- Soft red sleeve on each handle of small pliers; its front end stays visible as a colour mark.
- Datum: pivot at origin, handle toward −X; mm.
- Steel tang, x/middle y/width/thickness: −18/−4.2/6.4/6, −26/−7.7/6.2/5.7, −35/−11.6/6/5.5, −44/−15.4/5.6/5.4, −53/−18.6/5/5.2, −62/−20/4.5/5, −71/−19.7/4.2/4.8, −80/−18.3/4/4.5, then a round end. Sides have 7° draft, corners radius 1.2. The inner side, toward +Y, is then milled flat for the spring, 1 to 1.5 deep, along the line from (−18, −2) to (−53.2, −17.7), and runs out behind it with radius 5.
- A spring strip, 4 × 0.5, lies along the tang through (−52.8, −17.2), (−43.7, −13.2) and (−26.4, −3.8), then leaves forward at 37.5°. It must bend freely toward the tang.
- Two pin heads on it, 2.4 across and 0.8 high, at (−46.5, −14.2) and (−51.1, −16.2).
- A dark second layer covers everything behind x = −28.2. The finished grip may be 13 wide and 12 thick.
- It must stay on under a 200 N squeeze.
- 400,000 a year.

Holding the tang firmly while leaving the spring free decides the bore. It follows the tang as forged, without the flat, but is 0.5 mm smaller in width and thickness. Behind the flat the sleeve is thus stretched all round. Along the flat it is stretched in thickness only: at x = −35 the bore is 5.5 mm wide and the steel about 5 mm. The tang's bow locks the sleeve. Beside the tang runs a channel with 0.3 mm of play round the strip. A 2.4 mm wide groove clears the pin heads as the sleeve slides over them.

Soft TPE, coloured through, is injection moulded round a bowed core and is elastic enough to come off it. The outside is a full oval with 1° of draft from the middle plane, where the mould parts.

The front 3.4 mm is the visible band, about 11.3 mm wide and 10 mm thick. Behind it the body drops to 10.2 × 8.6 mm, a step of 0.6 to 0.7 mm against which the dark layer ends. The rear end is closed and covers the end of the tang.

The part in FreeCAD (millimetres):

```python
"""Inner grip. A soft sleeve, stretched over the whole tang and locked by its bow; its mouth is the red band."""

from math import cos, radians, sin, tan

import FreeCAD as App
import Part
from FreeCAD import Vector

NECK_Y, WAIST_X, KNEE_X = -2, -15.5, -18
DRAFT, TANG_R = 7, 1.2
NECK = [(-9.5, -4.4, 7, 8), (-13, -4.2, 6.4, 7.8), (WAIST_X, -3.8, 5.8, 6.6), (KNEE_X, -4.2, 6.4, 6)]
TANG = [NECK[-1], (-26, -7.7, 6.2, 5.7), (-35, -11.6, 6, 5.5), (-44, -15.4, 5.6, 5.4), (-53, -18.6, 5, 5.2),
        (-62, -20, 4.5, 5), (-71, -19.7, 4.2, 4.8), (-80, -18.3, 4, 4.5)]  # inside the grip
SEAT_ANGLE = 24  # flat on the inner side of the tang, for the leaf
LEAF_T, ELBOW_BEND, PRONG_L = 0.5, 9, 2.2
LEAF_W = 4
LEAF_BEND_R = 2.5
LEAF_SETBACK = 28  # from the knee to the root's bend
ROOT_L, ROOT_BEND, SHANK_L = 10, 4.5, 19.5
LEAF_PLAY = 0.3  # round the leaf, in the grip's channel
PIN_HEAD_D = 2.4
PIN_HEAD_H = 0.8
GRIP_STRETCH = 0.5  # the bore is this much smaller than the tang
MOUTH_X = -24.8
STEP_X = -28.2
BAND_R = 0.5
GRIP_FULLNESS = 3  # of the oval section; 1/3 is an ellipse
GRIP_DRAFT = 1
BAND = [(MOUTH_X, -6.5, 11.2, 10), (STEP_X, -8.1, 11.4, 10)]
CORE = [(STEP_X, -8.1, 10.2, 8.6), (-36, -12, 9.8, 8.6), (-44, -15.7, 9.2, 8.4), (-52, -18.6, 8.8, 8.2),
        (-60, -20, 8.2, 8.2), (-68, -20, 7.8, 8), (-75, -19.1, 7.6, 7.8), (-79.5, -18.3, 7.2, 7.4),
        (-82.3, -17.8, 6, 6), (-84.2, -17.5, 3.6, 3.6), (-85.2, -17.4, 1.4, 1.4)]  # under the outer grip


def place(x, y=0, angle=0):
    """Placement in the XY plane, turned about Z."""
    return App.Placement(Vector(x, y, 0), App.Rotation(Vector(0, 0, 1), angle))


SEAT = place(KNEE_X, NECK_Y, SEAT_ANGLE)
LEAF_PLACE = SEAT * place(-LEAF_SETBACK)
BEND_CENTRE = LEAF_BEND_R + LEAF_T / 2
SHANK = place(0, LEAF_T / 2) * place(0, BEND_CENTRE, ROOT_BEND) * place(0, -BEND_CENTRE)
ARM = SHANK * place(SHANK_L) * place(0, BEND_CENTRE, ELBOW_BEND) * place(0, -BEND_CENTRE)


def forged_section(x, y, width, thick, less):
    """Upper half of a forged section, with draft and round corners."""
    foot, height = (width - less) / 2, (thick - less) / 2
    top = foot - height * tan(radians(DRAFT))
    centre = top - TANG_R * tan(radians(90 - DRAFT) / 2)  # of the round corner, from the middle
    corner = [(centre + TANG_R * cos(radians(a)), height - TANG_R + TANG_R * sin(radians(a)))
              for a in (DRAFT, (DRAFT + 90) / 2, 90)]
    right = [Vector(x, y + across, up) for across, up in corner]
    left = [Vector(x, y - across, up) for across, up in reversed(corner)]
    start, end = Vector(x, y - foot, 0), Vector(x, y + foot, 0)
    return Part.Wire([
        Part.makeLine(start, end),
        Part.makeLine(end, right[0]),
        Part.Arc(*right).toShape(),
        Part.makeLine(right[-1], left[0]),
        Part.Arc(*left).toShape(),
        Part.makeLine(left[-1], start),
    ])


def forged_tang(less=0):
    """Upper half of neck and tang as they leave the die, or so much less in width and thickness."""
    neck = Part.makeLoft([forged_section(*row, less) for row in NECK], True, True)
    tang = Part.makeLoft([forged_section(*row, less) for row in TANG], True, False, False, 8)
    x, y = TANG[-1][:2]
    side = Part.makeBox(10, 10, 10, Vector(x - 5, y, -5))
    half = Part.Face(forged_section(*TANG[-1], less)).common(side).Faces[0]
    end = half.revolve(Vector(x, y, 0), Vector(0, 0, 1), 180)
    return neck.fuse(tang).fuse(end)


def oval_section(x, y, width, thick):
    """Upper half of a full oval section: a weighted cubic arch on a straight foot."""
    peak = thick / 2 * (1 + 1 / (3 * GRIP_FULLNESS))
    foot, shoulder = width / 2, width / 2 - peak * tan(radians(GRIP_DRAFT))
    points = [Vector(x, y - foot, 0), Vector(x, y - shoulder, peak),
              Vector(x, y + shoulder, peak), Vector(x, y + foot, 0)]
    arch = Part.BezierCurve()
    arch.setPoles(points)
    arch.setWeight(2, GRIP_FULLNESS)  # poles count from 1
    arch.setWeight(3, GRIP_FULLNESS)
    return Part.Wire([arch.toShape(), Part.makeLine(points[-1], points[0])])


def oval_body(rows, mouth_r=0):
    """Upper half of a smooth body of full oval sections."""
    body = Part.makeLoft([oval_section(*row) for row in rows], True, False, False, 8)
    if mouth_r:
        mouth = max(body.Faces, key=lambda face: face.CenterOfMass.x)
        rim = max(mouth.Edges, key=lambda edge: edge.CenterOfMass.z)
        body = body.makeFillet(mouth_r, [rim])
    return body


def grip_bore():
    """Upper half of the room in a grip: for the tang, a channel in which the leaf bends freely, and a groove for the pins' heads."""
    legs = (ARM * place(PRONG_L), SHANK * place(SHANK_L), SHANK, place(-ROOT_L - LEAF_PLAY, LEAF_T / 2))
    roof = [(leg * place(0, LEAF_T / 2 + LEAF_PLAY)).Base for leg in legs]
    start = Vector(-ROOT_L - LEAF_PLAY, 0, 0)
    outline = Part.makePolygon([start, Vector(LEAF_SETBACK, 0, 0), *roof, start])
    channel = Part.Face(outline).extrude(Vector(0, 0, LEAF_W / 2 + LEAF_PLAY))
    groove = Part.makeBox(
        ROOT_L + SHANK_L / 2, LEAF_T + PIN_HEAD_H, PIN_HEAD_D / 2, Vector(-ROOT_L, 0, 0)
    )
    leaf_room = channel.fuse(groove)
    leaf_room.Placement = LEAF_PLACE
    return forged_tang(GRIP_STRETCH).fuse(leaf_room)


grip = oval_body(BAND, BAND_R).fuse(oval_body(CORE)).cut(grip_bore())

result = grip.fuse(grip.mirror(Vector(0, 0, 0), Vector(0, 0, 1))).removeSplitter()
Part.show(result)
```
